- Mounting deck for about 3 kg of power parts in a battery's control box.
- x from the case's middle, y from its front, z from its underside (mm). Case floor at z 1.5, side walls at x ±216.9, back wall at y 566.5; a bracket ends at y 78.
- Parts stand on z 16.
- Four insulators, M6 studs 8 long: x −160 and −106, y 115 and 215.
- M4 screws, as x: y. −160: 336, 404, 422, 552. −106: 261, 329. −75: 463, 517. −36: 177, 279. 100: 165, 315. −183 and −137: 255.
- Circuit board on four pressed-in spacers, 4.2 across: x 26 and 174, y 447 and 553.
- Cable bundles up to 9 thick are tied down, mainly along x −22, 25, 45, 152 and 176.
- Dry; 3,000 a year.

Studs, screws and cable ties all need room below the mounting face, and none may pierce the case. So the plate is a wide hat: a deck 388 mm across on two folded walls, with 13 mm free under it. The longest studs end 6.5 mm above the case's floor.

I use 1.52 mm DC01 steel. The 30 N of parts, spread over the deck, give 30 × 388 / 8 = 1,460 N mm on about 180 mm³, or 8 MPa. It needs no support in the middle.

Four M6 and fourteen M4 threads are extruded collars that point down, so parts sit flat and screw in from above. Twenty pairs of slots let ties pass round the bundles and hold each in its lane.

Flanges reach out to x ±211 for spot welds and stop short of the case's bends. The deck runs from y 88 to 562, clear of bracket and back wall.

With so many holes and 3,000 a year, I turret punch it, then fold it. It is coated with the case.

The part in build123d (millimetres):

```python
"""Floor plate. Raised deck for the power parts, spot welded to the tray."""

from build123d import *

MEDIUM = 1.52
COLLAR_H = {3: 1.3, 4: 1.5, 6: 1.9}
MINUS_X, PLUS_X = -160, -106
FUSE_PITCH = 100
DECK_W, DECK_Y0, DECK_Y1, DECK_Z, DECK_FLANGE = 388, 88, 562, 16, 17
FUSE_Y = 115
FUSE_END_Y = FUSE_Y + FUSE_PITCH
INSULATORS = [(x, y) for y in (FUSE_Y, FUSE_END_Y) for x in (MINUS_X, PLUS_X)]
SENSOR_AT = (MINUS_X, 255)
SENSOR_PITCH = 46
CONTACTORS = [(MINUS_X, 370), (PLUS_X, 295)]
CONTACTOR_PITCH = 68
RELAY_AT = (-75, 490)
RELAY_PITCH = 54
RESISTOR_AT = (-160, 487)
RESISTOR_PITCH = 130
CONVERTER_AT = (100, 240)
CONVERTER_PITCH = 150
FUSE_BLOCK_AT = (-36, 228)
FUSE_BLOCK_PITCH = 102
DECK_SCREWS = [(x, y + side * pitch / 2)
               for (x, y), pitch in [*((at, CONTACTOR_PITCH) for at in CONTACTORS), (RELAY_AT, RELAY_PITCH), (RESISTOR_AT, RESISTOR_PITCH),
                                     (CONVERTER_AT, CONVERTER_PITCH), (FUSE_BLOCK_AT, FUSE_BLOCK_PITCH)] for side in (-1, 1)]
DECK_SCREWS += [(SENSOR_AT[0] + side * SENSOR_PITCH / 2, SENSOR_AT[1]) for side in (-1, 1)]
MINUS_LANE, PLUS_LANE, TAP_LANE, LOOM_LANE, DATA_LANE, COIL_LANE = 25, 45, -22, 152, 176, 405
CROSSWISE_TIES = {"minus 1": (-15, 370), "return": (-75, 545), "cross": (10, COIL_LANE), "coils": (-55, COIL_LANE), "breaker": (95, 102)}
DECK_TIES = {**CROSSWISE_TIES, "minus 2": (MINUS_LANE, 295), "minus 3": (MINUS_LANE, 165), "plus 1": (PLUS_LANE, 255), "plus 2": (PLUS_LANE, 165),
             "fused 1": (TAP_LANE, 320), "fused 2": (TAP_LANE, 450), "fused 3": (TAP_LANE, 510), "sensor": (-120, 350), "board": (85, 400),
             **{name: (LOOM_LANE, y) for name, y in (("rear", 350), ("middle", 240), ("front", 130))},
             **{f"data {k + 1}": (DATA_LANE, y) for k, y in enumerate((340, 225, 110))}}
TIE_SLOT, TIE_SLOT_PITCH = (3.5, 8), 9
MASTER_AT = (100, 500)
MASTER_HOLES = (148, 106)
STANDOFF_D = 4.2
STANDOFFS = [(MASTER_AT[0] + sx * MASTER_HOLES[0] / 2, MASTER_AT[1] + sy * MASTER_HOLES[1] / 2) for sy in (-1, 1) for sx in (-1, 1)]


def front(y):
    """The plane at y that faces the viewer; its axes are x and z."""
    return Plane.XZ.offset(-y)


def folded(points, t, r=None):
    """The section of a sheet: one face follows the points, the metal lies to their left, bends have the inside radius r."""
    path = [Vector(*p) for p in points]
    ways = [(b - a).normalized() for a, b in zip(path, path[1:])]
    lefts = [Vector(-w.Y, w.X) for w in ways]
    other = [p + (a + b) * (t / (1 + a.dot(b))) for p, a, b in zip(path, [lefts[0], *lefts], [*lefts, lefts[-1]])]
    with BuildSketch() as section:
        Polygon(*path, *other[::-1], align=None)
        for k in range(1, len(path) - 1):
            outside, inside = (path[k], other[k]) if ways[k - 1].cross(ways[k]).Z > 0 else (other[k], path[k])
            fillet(section.vertices().sort_by_distance(inside)[0], r or t)
            fillet(section.vertices().sort_by_distance(outside)[0], (r or t) + t)
    return section.sketch


def bosses(plane, points, d, height, mode=Mode.ADD, taper=0):
    """Round bosses that stand on a plane."""
    with BuildSketch(plane) as circles:
        with Locations(*points):
            Circle(d / 2)
    extrude(circles.sketch, height, taper=taper, mode=mode)


def holes(plane, points, d, depth):
    bosses(plane, points, d, depth, Mode.SUBTRACT)


def collars(plane, points, thread, t):
    """Extruded, tapped holes; the sheet lies from the plane along its normal, and the collars stand on its far side."""
    bosses(plane, points, thread + t, t + COLLAR_H[thread])
    holes(plane, points, thread, t + COLLAR_H[thread])


half, under = DECK_W / 2, DECK_Z - MEDIUM
with BuildPart() as piece:
    section = folded([(-half - DECK_FLANGE, MEDIUM), (-half, MEDIUM), (-half, under), (half, under), (half, MEDIUM), (half + DECK_FLANGE, MEDIUM)], MEDIUM)
    extrude(front(DECK_Y1) * section, DECK_Y1 - DECK_Y0)
    collars(Plane.YX.offset(-DECK_Z), [(y, x) for x, y in INSULATORS], 6, MEDIUM)
    collars(Plane.YX.offset(-DECK_Z), [(y, x) for x, y in DECK_SCREWS], 4, MEDIUM)
    with BuildSketch(Plane.XY.offset(under)):
        with Locations(*[Pos(at) * Rot(Z=90 * (name in CROSSWISE_TIES)) for name, at in DECK_TIES.items()]):
            with GridLocations(TIE_SLOT_PITCH, 0, 2, 1):
                RectangleRounded(*TIE_SLOT, 1)
    extrude(amount=MEDIUM, mode=Mode.SUBTRACT)
    holes(Plane.XY.offset(under), STANDOFFS, STANDOFF_D, MEDIUM)

result = piece.part
```
